Air hose (16 mm) and cable (8 mm) pass down through the middle of a robot wrist's greased gearing. Your piece keeps the grease away from them. It turns with the tool, and also drives the rotor of a rotary union on top.

Heights are from the reducer's output face, upwards:
- at 0, the reducer's bore is 50.1 mm, with an O-ring of 53 mm bore and 2 mm cord in that face, which looks down
- the tool flange below has a seat of 59.92 mm, 5 deep, against the same face
- from 149 to 157, a fixed lip seal for a 50 mm shaft
- the rotor's spigot, 39.9 mm, reaches down to 139; its two dogs, 21.8 mm wide, lie in line across the axis, from 165 to 170

Nothing may pass 171 or exceed 54 mm across above the reducer. Top speed is 305°/s. 200 a year.

The tube must seal at both ends, turn with the flange and carry the union's rotor true. I turn it from C45, which can be hardened where the seal runs.

At the bottom a collar, 60 × 5 mm, covers the O-ring and is pressed into the flange's seat with 0.08 mm of interference, so the tube turns without a key. Above it the tube is 50 mm outside and 36 inside, enough for hose and cable side by side.

The seal's track is induction hardened and ground. Over it the tube drops through a 20° cone to a 46 mm nose, so the lip slides on without being cut.

The top 32 mm are bored to 40 mm for the spigot, and ground in the same holding as the track, which keeps the two in line. A slot 22 mm wide and 5 deep across the nose takes the dogs. It lies wholly in the narrow nose, so its edges never touch the lip. The tube is 174 mm long in all.

The part in CadQuery (millimetres):

```python
"""Wrist tube. Keeps the grease from the tool's lines; the slot in its nose, which the seal's lip passes without touching, drives the rotary union. z = 0 is the collar's underside, 5 below the reducer's output face."""

import math
import cadquery as cq

LEAD = 0.5
UNION_DOG = (22, 5)
WRIST_TUBE = (50, 36, 60, 5, 174)
WRIST_NOSE = (46, 6)
SEAL_LEAD = 20
UNION_SEAT = (40, 32)  # for the union's rotor, ground in line with the wrist tube's track

outside, bore, collar, collar_h, length = WRIST_TUBE
nose_d, nose_l = WRIST_NOSE
seat_d, seat_l = UNION_SEAT
dog_w, dog_h = UNION_DOG
cone = round((outside - nose_d) / 2 / math.tan(math.radians(SEAL_LEAD)), 1)

outline = [
    (collar / 2 - LEAD, 0),
    (collar / 2, LEAD),
    (collar / 2, collar_h - LEAD),
    (collar / 2 - LEAD, collar_h),
    (outside / 2, collar_h),
    (outside / 2, length - nose_l - cone),
    (nose_d / 2, length - nose_l),
    (nose_d / 2, length - LEAD),
    (nose_d / 2 - LEAD, length),
    (seat_d / 2 + LEAD, length),
    (seat_d / 2, length - LEAD),
    (seat_d / 2, length - seat_l),
    (bore / 2, length - seat_l),
    (bore / 2, LEAD),
    (bore / 2 + LEAD, 0),
]

tube = cq.Workplane("XZ").polyline(outline).close().revolve(360, (0, 0), (0, 1))

slot = (
    cq.Workplane("XY", origin=(0, 0, length - dog_h))
    .box(collar, dog_w, dog_h, centered=(True, True, False))
)

result = tube.cut(slot)
```
